We need 80,000 shafts a year for an outrunner motor that drives a propeller directly and is pulled up by it with 35 N. Heights are from the motor's mounting face. Bearings of 5 mm bore sit at 0.5 to 5.5 mm and at 22 to 27 mm, and the rotor must lift out of them by hand. Their inner rings are 6.9 mm across. The bell's hub, 5.5 mm in bore, is fixed to the shaft from 30 to 34.5 mm. The propeller, 5.02 mm in bore, sits on it up to 42.5 mm under an M5 nut 6.8 mm high, tightened to 2 N m. Below the lower bearing come a 0.5 mm washer and an O-ring squeezed to 0.8 mm, held by an M3 screw. The motor is open to the outside air.

Slim journals that bearings slide over must be hard and true, and mustn't rust in the open air. That points to 420 stainless, turned, hardened and ground.

The journal is 4.993 mm, so the bell comes off by hand. At 27 mm a 6.8 mm collar rests on the upper bearing's inner ring without touching its shield. The collar's top, at 30 mm, is also the stop for the bell's hub. The propeller nut clamps hub and propeller against it with about 2,000 N.

The hub's seat is 5.53 mm, a 0.03 mm press fit. Everything above it is 5 mm, so the shaft passes freely through the hub until the last few millimetres. The tip is at 50 mm, just above the nut, and its upper end takes the M5 thread.

The lower end stops at -0.8 mm, which sets the O-ring's squeeze. Its M3 hole is threaded 7 mm deep.

The part in build123d (millimetres):

```python
"""Shaft."""

from build123d import *

BEARING_BORE = 5
BEARING_W = 5
BEARING_Z = (0.5, 22)
BASE_H = BEARING_Z[1] + BEARING_W
RING_Z = 9.5
RING_H = 18.5
CAP_Z = RING_Z + RING_H
CEILING = 2
SEAT_TOP = 6.5
HUB_BORE, HUB_PRESS = 5.5, 0.03
JOURNAL_D = BEARING_BORE - 0.007
COLLAR_D = 6.8
WASHER_T = 0.5
ORING_ROOM = 0.8
SHAFT_END = BEARING_Z[0] - WASHER_T - ORING_ROOM
SHAFT_TOP = 50
END_THREAD = 7
END_DRILL = 9
PROP_Z = CAP_Z + SEAT_TOP


def turned(profile):
    """The half section of a round piece through (diameter, z), standing in the XZ plane."""
    with BuildSketch(Plane.XZ) as sketch:
        Polygon(*[(d / 2, z) for d, z in profile], align=None)
    return sketch.sketch


def tapped_end(thread, drill):
    """(diameter, depth) of a blind M3 hole, from the drill's point to the countersunk mouth."""
    return [(0, drill + 0.75), (2.5, drill), (2.5, thread), (3, thread), (3, 0.15), (3.3, 0)]


def shaft_outline():
    """(diameter, z) from the lower end to the tip; z is measured from the motor's mounting face."""
    seat, ceiling = HUB_BORE + HUB_PRESS, CAP_Z + CEILING
    return [(JOURNAL_D - 0.6, SHAFT_END), (JOURNAL_D, SHAFT_END + 0.3), (JOURNAL_D, BASE_H), (COLLAR_D, BASE_H), (COLLAR_D, ceiling), (seat, ceiling),
            (seat, PROP_Z - 0.7), (5, PROP_Z - 0.2), (5, SHAFT_TOP - 0.6), (3.8, SHAFT_TOP)]


with BuildPart() as shaft:
    revolve(turned([(d, SHAFT_END + z) for d, z in tapped_end(END_THREAD, END_DRILL)] + shaft_outline() + [(0, SHAFT_TOP)]), Axis.Z)

result = shaft.part
```
